The steering handle of a pallet truck stands on a horizontal steel shelf, which a bracket carries from an upright wall. This part is the bracket's face against the wall.

- Datum: the handle's mid-plane and the shelf's underside.
- The wall has M8 threads 22 below the datum at 50 to each side, and 92 below it at 80 to each side.
- Two upright ribs, 8 thick, meet the part's front. Their outer faces are 110 from the middle, and they reach 106 down.
- The shelf, 236 wide, lies on the part's upper edge.
- An electrical panel on the same wall begins 125 left of the middle.
- A person may pull the handle with 500 N, 615 above the datum.
- The bracket must come off the wall for service.
- Yearly need: 60.

The pull tries to peel the bracket's top off the wall. About the plate's lower edge it makes 500 N x 727 mm = 364 N m, and the upper screws hold most of that with about 1.9 kN each. That is light work for M8, so mild steel 8 thick is enough, and it matches the ribs for welding.

The plate is 236 wide and 112 high. It stands 8 outside each rib and 6 below, which leaves a ledge for the fillet welds. On the left it ends 7 short of the panel.

The four holes are 9 in diameter, so the welded bracket still meets its threads. All of them lie between the ribs, where a key reaches them from the front. A flat laser-cut blank needs no further work before welding and painting.

CAD program (CadQuery, mm):

```python
"""Bracket back. x = 0 is the handle's mid-plane; y is the height above the floor, with the shelf's underside at y = 704; z = 0 is the face against the wall."""

import cadquery as cq

PLATE = 8
BRACKET_HALF, BRACKET_Z0, BRACKET_TOP, BRACKET_T = 118, 592, 716, 12
BRACKET_SCREWS = [(s * x, z) for s in (-1, 1) for x, z in ((80, 612), (50, 682))]
CLEAR = {3: 3.4, 4: 4.5, 5: 5.5, 6: 6.6, 8: 9, 10: 11, 12: 13.5, 16: 17.5}

height = BRACKET_TOP - BRACKET_T - BRACKET_Z0

plate = (
    cq.Workplane("XY")
    .center(0, BRACKET_Z0 + height / 2)
    .rect(2 * BRACKET_HALF, height)
    .extrude(PLATE)
)
holes = (
    cq.Workplane("XY")
    .pushPoints(BRACKET_SCREWS)
    .circle(CLEAR[8] / 2)
    .extrude(PLATE)
)

result = plate.cut(holes)
```
